Needed: 600 toothed wheels a year, two per robot, each driving a rubber track over solar panels.

The track is an HTD belt with 8 mm pitch, 85 mm wide, and must advance 304 mm per turn. The wheel sits on a 20 mm shaft between a collar and a circlip 87 mm apart. A 6 mm key, 32 mm long with rounded ends, lies at mid-width and stands 2.5 mm proud of the shaft.

A guide disc is screwed to each face, with six M4 screws on a 77 mm circle and a 36 mm bore. The discs take about 100 N of side load from the belt when the robot turns on a slope.

Torque peaks at 22 N m, in both directions, at 66 rpm. Expect rain, dust and wash water. Keep the weight down; the robot is lifted by hand.

304 mm a turn at 8 mm pitch means 38 teeth. The same section runs through all 87 mm, so the wheel is a slice of extruded 6063-T6 pulley bar: teeth, spokes and hub come from the die, and only the bore, keyway and threads are cut.

Six 3 mm spokes join hub and rim. At 22 N m each carries 22,000 / 19.5 / 6 = 188 N at the hub, which bends it to about 10 MPa. Every spoke ends in a boss, where the discs' M4 threads go in 9 mm from each face; side load then passes straight into a spoke.

The bar has an 18.5 mm hole, bored out to 20. The broached keyway runs the full width. On the key's 26 mm straight length the pressure is 2,200 / (2.5 × 26) = 34 MPa, low for this alloy. The alloy itself resists rain and wash water.

The part in build123d (millimetres):

```python
"""Drive wheel."""

import functools
import math
from build123d import *

G14 = 13.16  # major diameter of G1/4, ISO 228
PITCH = {3: 0.5, 4: 0.7, 5: 0.8, 6: 1, 8: 1.25, 10: 1, G14: 1.337}
CORE = {3: 2.5, 4: 3.3, 5: 4.2, 6: 5, 8: 6.8, 10: 9, G14: 11.8}
POINT = 0.3  # a 118 degree drill's point, in diameters
BEARINGS = {"6002": (15, 32, 9, 20.4), "6804": (20, 32, 7, 23.8), "6802": (15, 24, 5, 17.9), "6902": (15, 28, 7, 19.2)}  # bore, outside, width, inner ring
BEARINGS["F6002"], COLLAR_D, COLLAR_T = BEARINGS["6002"], 34.25, 2.25  # with a flange on its outer ring
SEATS = {name: outside - 0.02 for name, (_, outside, _, _) in BEARINGS.items()}  # N7
SEATS.update({name: BEARINGS[name][1] + 0.01 for name in ("6804", "6802")})  # H7: the drive shaft's bearings are tight on the shaft only
TRACK_PITCH = 8
WHEEL_TEETH = 38
HTD_LAND = {8: 0.686, 5: 0.572}  # from the pitch line in to the land
HTD_GROOVE = [(0.381, 0), (0.313, 0.2), (0, 0.438)]
WHEEL_W, RIM_R, HUB_R, SPOKES, SPOKE_T, WHEEL_BORE, WHEEL_VOID = 87, 41.5, 19.5, 6, 3, 20, 18.5
FLANGE_SCREW_R = 38.5
FLANGE_SCREWS = SPOKES
FLANGE_TAP = 9
WHEEL_KEY = 6
WHEEL_KEYWAY = 12.8
X, Y, Z = Vector(1, 0, 0), Vector(0, 1, 0), Vector(0, 0, 1)


def polar(r, angle):
    return r * math.cos(math.radians(angle)), r * math.sin(math.radians(angle))


def ring_of(pcd, count=4, first=45):
    return [polar(pcd / 2, first + 360 * k / count) for k in range(count)]


def facing(at, way, x=None):
    """The place at a point, with its z along way."""
    return Plane(Vector(at), x_dir=x or (Y if abs(Vector(way).X) > 0.99 else X), z_dir=way).location


def revolved(profile):
    """A round body from its half section (r, z)."""
    with BuildPart() as body:
        with BuildSketch(Plane.XZ):
            Polygon(*profile, align=None)
        revolve(axis=Axis.Z)
    return body.part


def drill_depth(m, depth):
    return depth + 3 * PITCH[m]


def tapped(places, m, depth):
    """Blind tapped holes that go in against the z of each place."""
    r, floor = CORE[m] / 2, drill_depth(m, depth)
    hole = revolved([(0, 1), (m / 2, 1), (m / 2, -depth), (r, -depth), (r, -floor), (0, -floor - POINT * 2 * r)])
    with Locations(*places):
        add(hole, mode=Mode.SUBTRACT)


def toothed(teeth, pitch):
    """The outline of an HTD pulley, with a groove on +x."""
    r = teeth * pitch / (2 * math.pi) - HTD_LAND[pitch]
    (mouth, _), (flank, knee), (_, root) = [(u * pitch, d * pitch) for u, d in HTD_GROOVE]
    lip, step, edges = math.degrees(mouth / r), 360 / teeth, []
    for k in range(teeth):
        a = k * step
        low, high = [Vector(r - knee, s * flank).rotate(Axis.Z, a) for s in (-1, 1)]
        edges += [Edge.make_line(polar(r, a - lip), low), Edge.make_three_point_arc(low, polar(r - root, a), high), Edge.make_line(high, polar(r, a + lip)),
                  Edge.make_three_point_arc(polar(r, a + lip), polar(r, a + step / 2), polar(r, a + step - lip))]
    return Face(Wire(edges))


@functools.cache
def wheel_section():
    """The extruded pulley bar: toothed rim, spokes, screw bosses and hub."""
    with BuildSketch() as voids:
        Circle(RIM_R)
        Circle(HUB_R, mode=Mode.SUBTRACT)
        with PolarLocations(RIM_R / 2, SPOKES):
            Rectangle(RIM_R + 2, SPOKE_T, mode=Mode.SUBTRACT)
        with PolarLocations(FLANGE_SCREW_R, FLANGE_SCREWS):
            Circle(5, mode=Mode.SUBTRACT)
        fillet(voids.vertices(), 1.2)
    with BuildSketch() as section:
        add(toothed(WHEEL_TEETH, TRACK_PITCH))
        add(voids.sketch, mode=Mode.SUBTRACT)
        Circle(WHEEL_VOID / 2, mode=Mode.SUBTRACT)
    return section.sketch


def wheel_bore(seats):
    """Half section of a wheel's bore, from z = 0 up."""
    r, outside, width = WHEEL_BORE / 2, SEATS["6002"], BEARINGS["6002"][2]
    half = [(outside / 2 + 0.5, 0), (outside / 2, 0.5), (outside / 2, width), (r + 3, width), (r + 3, width + 1), (r, width + 1)] if seats else [(r + 0.5, 0), (r, 0.5)]
    return half + [(a, WHEEL_W - z) for a, z in half[::-1]]


def wheel(seats):
    with BuildPart() as drum:
        extrude(wheel_section(), amount=WHEEL_W)
        add(revolved([(0, 0), *wheel_bore(seats), (0, WHEEL_W)]), mode=Mode.SUBTRACT)
        tapped([facing((x, y, z), way) for x, y in ring_of(2 * FLANGE_SCREW_R, FLANGE_SCREWS, 0) for z, way in ((0, -Z), (WHEEL_W, Z))], 4, FLANGE_TAP)
    return drum.part


with BuildPart() as drum:
    add(wheel(seats=False))
    Box(WHEEL_KEYWAY, WHEEL_KEY, WHEEL_W, align=(Align.MIN, Align.CENTER, Align.MIN), mode=Mode.SUBTRACT)

result = drum.part
```
